Between the two housings of a robot's water module there is a gap, and this part closes it from the rear and carries the lights. Measure from the middle of the steel deck's top, at the housings' rear faces. The gap is 314 mm wide and its top is 133 mm up. A water pipe, 88.9 mm in diameter, runs through lengthwise with its axis 23 mm below the deck's top. The deck has two M6 nuts, 122 mm to each side and 30 mm to the rear. A work lamp 92 mm wide and a beacon 58 mm across stand on top, each on an M10 stud. A junction box, 80 mm high, with two M4 screws 104 mm apart, hangs on the rear, and its cables go through. At 3 g these units and the part itself pull on the deck fixing with 8 N m. It stands in spray; 40 a year.

Wall, shelf and feet can all come from one sheet, so I cut them from 3 mm S235 and bend them to the rear. The wall is 312 mm wide, 1 mm short of the housings on each side. An arch 3 mm clear of the pipe lets it drop in from above.

The shelf is 208 mm wide and 71 mm deep, with its top 129 mm up. The lamp and beacon holes are 100 mm apart, which leaves 25 mm between the units. The junction box fits between arch and shelf, with a 20 mm cable hole behind it and clinch nuts for its screws, since the front of the wall can't be reached once it is in place. Both edges of the cable hole are rounded to 1 mm before the piece is coated: left sharp, they would chafe the cables as the vehicle shakes.

Two feet, each 26 mm wide, are the weakest place: 8 N m bends them with about 100 MPa. The piece is powder coated.

The part in FreeCAD (millimetres):

```python
"""Console. The black wall between the housings: a shelf for the lamps above, two feet below.

y points forward and z up; the middle of the deck's top, at the housings' rear faces, lies at (0, 308, 459).
"""

import math
import FreeCAD as App
import Part
from FreeCAD import Vector

EDGE_BREAK = 0.3  # on the cut edges of the large outer sheets, which are brushed by hand
FRAME = 3
MODULE_TOP = 459
HOUSING_FROM = 308
END_IN = 157
PIPE_D = 88.9
PIPE_Z = 436
SHELF_TOP, SHELF_HALF, SHELF_FROM, CONSOLE_FEET = 588, 104, 236, (122, 278)
LAMP_AT, BEACON_AT, JUNCTION_AT, JUNCTION_SCREWS = (-26, 262), (74, 268), (-48, 528), 104
CLEARANCE = {3: 3.4, 4: 4.5, 5: 5.5, 6: 6.6, 8: 9, 10: 11, 12: 13, 16: 18}
CLINCH = {4: (7.9, 2, 5.4), 5: (8.7, 2, 6.4), 6: (11, 4, 8.7)}  # body, height, shank
SIDES = (1, -1)  # right, left


def strip(thickness, x, width, *path):
    """A sheet with one square bend, from x on: one face follows path (y, z), the metal lies to its left; the inner radius is one thickness."""
    start, corner, end = [Vector(x, y, z) for y, z in path]
    before, after = (corner - start).normalize(), (end - corner).normalize()
    centre = corner + (after - before) * (2 * thickness)
    crown = (before - after).normalize()

    face = [start, centre - after * (2 * thickness), centre + before * (2 * thickness), end]
    back = [end - before * thickness, centre + before * thickness, centre - after * thickness, start + after * thickness]
    section = Part.Wire([
        Part.LineSegment(face[0], face[1]).toShape(),
        Part.Arc(face[1], centre + crown * (2 * thickness), face[2]).toShape(),
        Part.LineSegment(face[2], face[3]).toShape(),
        Part.LineSegment(face[3], back[0]).toShape(),
        Part.LineSegment(back[0], back[1]).toShape(),
        Part.Arc(back[1], centre + crown * thickness, back[2]).toShape(),
        Part.LineSegment(back[2], back[3]).toShape(),
        Part.LineSegment(back[3], face[0]).toShape(),
    ])
    sheet = Part.Face(section).extrude(Vector(width, 0, 0))

    # the edges round the sheet, on both faces, without the bend lines and the short edges across the thickness
    cut_edges = [
        e for e in sheet.Edges
        if abs(e.Length - thickness) > 0.001
        and (e.BoundBox.XLength < 0.01
             or abs((e.CenterOfMass - start).dot(before)) < 0.01
             or abs((e.CenterOfMass - end).dot(after)) < 0.01)
    ]
    return sheet.makeChamfer(EDGE_BREAK, cut_edges)


def hole(diameter, x, y, top):
    """A drill through a level sheet whose upper face is at top."""
    return Part.makeCylinder(diameter / 2, FRAME, Vector(x, y, top - FRAME))


def bore(radius, x, z):
    """A drill through the upright sheet."""
    return Part.makeCylinder(radius, FRAME, Vector(x, back - FRAME, z), Vector(0, 1, 0))


back, foot = HOUSING_FROM - 1, CONSOLE_FEET[0]

# holes are cut after the edge break and keep their full seat for screws and seals
shelf = strip(FRAME, -SHELF_HALF, 2 * SHELF_HALF, (back, SHELF_TOP - 3 * FRAME), (back, SHELF_TOP), (SHELF_FROM, SHELF_TOP))
flanges = [shelf.cut([hole(CLEARANCE[10], *at, SHELF_TOP) for at in (LAMP_AT, BEACON_AT)])]
for s in SIDES:
    sheet = strip(FRAME, s * foot - 13, 26, (CONSOLE_FEET[1] - 12, MODULE_TOP), (back, MODULE_TOP), (back, MODULE_TOP + 3 * FRAME))
    flanges.append(sheet.cut(hole(CLEARANCE[6], s * foot, CONSOLE_FEET[1], MODULE_TOP + FRAME)))

console = Part.makeBox(
    2 * (END_IN - 1), FRAME, SHELF_TOP - MODULE_TOP - 4 * FRAME,
    Vector(-END_IN + 1, back - FRAME, MODULE_TOP + 2 * FRAME),
)
console = console.cut(bore(PIPE_D / 2 + 3, 0, PIPE_Z))
console = console.makeChamfer(EDGE_BREAK, [e for e in console.Edges if e.BoundBox.YLength < 0.01])

x, z = JUNCTION_AT
console = console.cut([
    bore(20 / 2, x, z),  # cable way
    bore(CLINCH[4][2] / 2, x - JUNCTION_SCREWS / 2, z),
    bore(CLINCH[4][2] / 2, x + JUNCTION_SCREWS / 2, z),
])
cable_way = [e for e in console.Edges if isinstance(e.Curve, Part.Circle) and abs(e.Length - 20 * math.pi) < 0.01]
console = console.makeFillet(1, cable_way)  # both edges of the cable way, which would chafe the cables

result = console.fuse(flanges).removeSplitter()
Part.show(result)
```
